- Turning output end of a hollow-shaft gimbal motor. Distances run from the output face into the motor.
- Camera: M3 screws entering up to 3.2 mm, four on a 25 mm circle, four on 22 mm turned 45°. A 12.5 mm slip ring enters the centre.
- Steel drum to carry: 49 mm outside, 46.5 mm bore, from 0.8 mm.
- On its bore, 28 evenly spaced magnets, 10 × 3.5 × 1 mm, inner radius 22.2 mm, from 2.3 mm.
- Bearings, 15 mm bore, at 5.8–9.8 and 14–18 mm; a 0.2 mm shim, 16.8 mm across, precedes the first.
- Collar: M13 × 0.5 at 12.2–15.8 mm, stopping at 17.3 mm.
- Fixed parts to clear: core, 43.4 mm outside, bore 30 mm (flat at 14.75 mm radius), from 2.4 mm; windings beyond radius 16 mm from 1.55 mm; bearing tube from 5.8 mm.
- 23 N any way, 0.49 N m, up to 80 °C.
- Yearly need: 3,000.

The camera's load should reach the bearings by the shortest way. So the M3 threads sit in a thick pad, 29 mm across and 5.3 mm high, that runs inside the core's bore and joins the hub directly. The holes are 4.8 mm deep and stay blind, so a long screw meets a floor before the stator. That floor is 0.5 mm thick, and the point of a 118° drill would run 0.75 mm past full depth and break through, so I sink them with a flat 2.5 mm end mill. Outside the pad a 1 mm web is enough, and it clears the windings by 0.55 mm.

I turn the cap from 6061-T6 bar, with hub, shoulder and spigot in one chucking so that the drum runs true. The hub is 14.98 mm, sliding into both bearings, and bored 12.6 mm for the slip ring. Its end, at 17.3 mm, is the collar's stop.

The spigot is 46.46 mm. Warmed by 60 °C, aluminium outgrows the steel drum by about 0.03 mm, inside the 0.04 mm play. Milled into it are 28 slots, 3.6 mm wide with lead-ins, which space the magnets over a third of their length.

The model, in CadQuery:

```python
"""Front cap. Output flange with the hollow hub, and a comb that spaces the magnets. Origin: the middle of the output face."""

import math
import cadquery as cq

MOTOR_D = 49
LEAD_IN, EDGE_BREAK = 0.3, 0.1
RELIEF_W, RELIEF_DEPTH = 0.8, 0.15  # groove at the shim's shoulder
BEARING_BORE = 15
INNER_RING_D = 16.8
SHEETS = 28
SHEET_T = 0.35
CORE_D = 43.4
CORE_Z = 2.4
CORE_H = SHEETS * SHEET_T
POLES, AIR_GAP, MAGNET_BOND = 28, 0.5, 0.05
MAGNET_L, MAGNET_W, MAGNET_T = 10, 3.5, 1
MAGNET_Z = CORE_Z + (CORE_H - MAGNET_L) / 2
MAGNET_R = CORE_D / 2 + AIR_GAP
RING_BORE = 2 * (MAGNET_R + MAGNET_T + MAGNET_BOND)
FLANGE_T, FLANGE_CHAMFER, WEB_T, PAD_T, PAD_D = 0.8, 0.5, 1, 5.3, 29
SPIGOT_D = RING_BORE - 0.04  # bonded; the play takes up the aluminium's growth at 80 C
COMB_BORE, COMB_Z, COMB_SLOT = 2 * MAGNET_R, 5.6, MAGNET_W + 0.1  # it guides a third of each magnet's length
HUB_BORE, HUB_H = 12.6, 17.3  # the bore takes a 12.5 slip ring; the end is the collar's stop, and sets the 0.25 running gap between the drum and the fixed base
HUB_D = BEARING_BORE - 0.02  # f6: it slides into both 6702 inner rings without loading the balls, and is bonded under preload
HUB_M = 13
HUB_THREAD_L = 6
OUTPUT_M, OUTPUT_PITCH, OUTPUT_SINK, OUTPUT_HOLES = 3, 0.5, 3.4, 4
OUTPUT_THREAD, OUTPUT_DRILL = 4, 4.8  # screws enter 2.5 to 3.2, clear of the tap's lead; blind, so that a longer one stops short of the stator
OUTPUT_CIRCLES = [(25, 0), (22, 45)]  # bolt circle, first hole's angle


def polar(r, angle):
    return r * math.cos(math.radians(angle)), r * math.sin(math.radians(angle))


OUTPUT_SPOTS = [polar(d / 2, a + k * 360 / OUTPUT_HOLES) for d, a in OUTPUT_CIRCLES for k in range(OUTPUT_HOLES)]

half = [(COMB_SLOT / 2, MAGNET_Z), (COMB_SLOT / 2, COMB_Z - LEAD_IN), (COMB_SLOT / 2 + 2 * LEAD_IN, COMB_Z + LEAD_IN)]
seat = (
    cq.Workplane("YZ")
    .polyline(half + [(-y, z) for y, z in half[::-1]])
    .close()
    .extrude(2 * MAGNET_T, both=True)
)

profile = [
    # Flange and spigot, dished for the end turns
    (HUB_BORE / 2 + LEAD_IN, 0),
    (MOTOR_D / 2 - FLANGE_CHAMFER, 0),
    (MOTOR_D / 2, FLANGE_CHAMFER),
    (MOTOR_D / 2, FLANGE_T),
    (SPIGOT_D / 2, FLANGE_T),
    (SPIGOT_D / 2, COMB_Z - LEAD_IN),
    (SPIGOT_D / 2 - LEAD_IN, COMB_Z),
    (COMB_BORE / 2, COMB_Z),
    (COMB_BORE / 2, WEB_T),
    # Pad for the output threads, bearing shoulder and hub
    (PAD_D / 2, WEB_T),
    (PAD_D / 2, PAD_T),
    (INNER_RING_D / 2, PAD_T),
    (INNER_RING_D / 2, COMB_Z),
    (HUB_D / 2 - RELIEF_DEPTH, COMB_Z),
    (HUB_D / 2 - RELIEF_DEPTH, COMB_Z + RELIEF_W),
    (HUB_D / 2, COMB_Z + RELIEF_W),
    (HUB_D / 2, HUB_H - LEAD_IN),
    (HUB_D / 2 - LEAD_IN, HUB_H),
    (HUB_M / 2 + EDGE_BREAK, HUB_H),
    (HUB_M / 2, HUB_H - EDGE_BREAK),
    (HUB_M / 2, HUB_H - HUB_THREAD_L),
    (HUB_BORE / 2, HUB_H - HUB_THREAD_L),
    (HUB_BORE / 2, LEAD_IN),
]
cap = cq.Workplane("XZ").polyline(profile).close().revolve(360, (0, 0), (0, 1))

# One seat for each magnet, with a lead-in on both flanks
cap = cap.cut(
    cq.Workplane("XY")
    .polarArray(RING_BORE / 2, 0, 360, POLES)
    .eachpoint(lambda loc: seat.val().moved(loc))
)

# Eight blind M3 for the load
cap = (
    cap.faces("<Z")
    .workplane(origin=(0, 0, 0))
    .pushPoints(OUTPUT_SPOTS)
    .cskHole(OUTPUT_M, OUTPUT_SINK, 90, depth=OUTPUT_THREAD)
    .pushPoints(OUTPUT_SPOTS)
    .hole(OUTPUT_M - OUTPUT_PITCH, OUTPUT_DRILL)
)

result = cap
```
